The camera carrier on a crawler's lift swings on the end of an arm. Needed: the pivot between them.

- Measure x from the middle of the arm.
- Arm: two polymer bushes of 10 mm bore, from |x| = 8 to 17. They turn on this part.
- Carrier: two aluminium walls with 10 mm bores from |x| = 17.1 to 23.3. Each bore then opens as a 90 degree cone to 15.4 mm at the outer face, |x| = 26.
- Nothing may stand out past the outer faces.
- The part must stay put sideways and come out for service.
- Worst load: about 650 N across it, when someone lifts the crawler by its camera.
- Motion: 70 degrees, slow. Sewage splash.
- One per crawler, 400 crawlers a year.

Polymer bushes want a smooth, rustproof shaft, so the pin is 316 bright bar, ground to 9.95 mm for running play in the 10 mm bores.

It is 45 mm long and ends inside the carrier's walls. Each end has an M6 thread, 11 mm deep, with a conical mouth. A countersunk screw seats in the carrier's cone and in that mouth together, so the two screws centre the pin, hold it sideways and stay below the outer faces. With both screws out, the pin slides free.

Half of 650 N acts about 8 mm from each carrier bore. That is 2.5 N m on a section hollowed by the thread, or about 30 MPa, far below the steel's yield. The bushes set the diameter, not strength.

The part in CadQuery (millimetres):

```python
"""Carrier pin. The heads of its two screws seat in its ends, and centre it in the carrier. z is the brief's x, from the middle of the arm."""

from math import radians, tan
import cadquery as cq

THREAD = 6
PITCH = 1.0  # ISO metric coarse
SUNK_HEAD = 2.24  # ISO 10642 head, times the thread
DRILL_POINT = 140
RUN = 0.05
CARRIER_PIN_D = 10
CARRIER_X = 26
CARRIER_PIN_X = 22.5


def point_depth(d, point=DRILL_POINT):
    return d / 2 / tan(radians(point / 2))


def tapped(d, depth, head):
    """A blind thread at its major diameter, with the tap drill two pitches deeper, and a seat of radius head for the screw's head. It is cut down from z = 0."""
    core, drill_depth = d - PITCH, depth + 2 * PITCH
    return (
        cq.Workplane("XZ")
        .polyline([
            (0, 0),
            (head, 0),
            (d / 2, -(head - d / 2)),
            (d / 2, -depth),
            (core / 2, -depth),
            (core / 2, -drill_depth),
            (0, -(drill_depth + point_depth(core))),
        ])
        .close()
        .revolve(360, (0, 0), (0, 1))
    )


head = SUNK_HEAD * 3 - (CARRIER_X - 1 - CARRIER_PIN_X)
bore = tapped(THREAD, 11, head).translate((0, 0, CARRIER_PIN_X))

rod = (
    cq.Workplane("XY")
    .circle((CARRIER_PIN_D - RUN) / 2)
    .extrude(CARRIER_PIN_X, both=True)
    .faces("<Z or >Z")
    .edges()
    .chamfer(0.3)
)
pin = rod.cut(bore).cut(bore.mirror("XY"))

result = pin
```
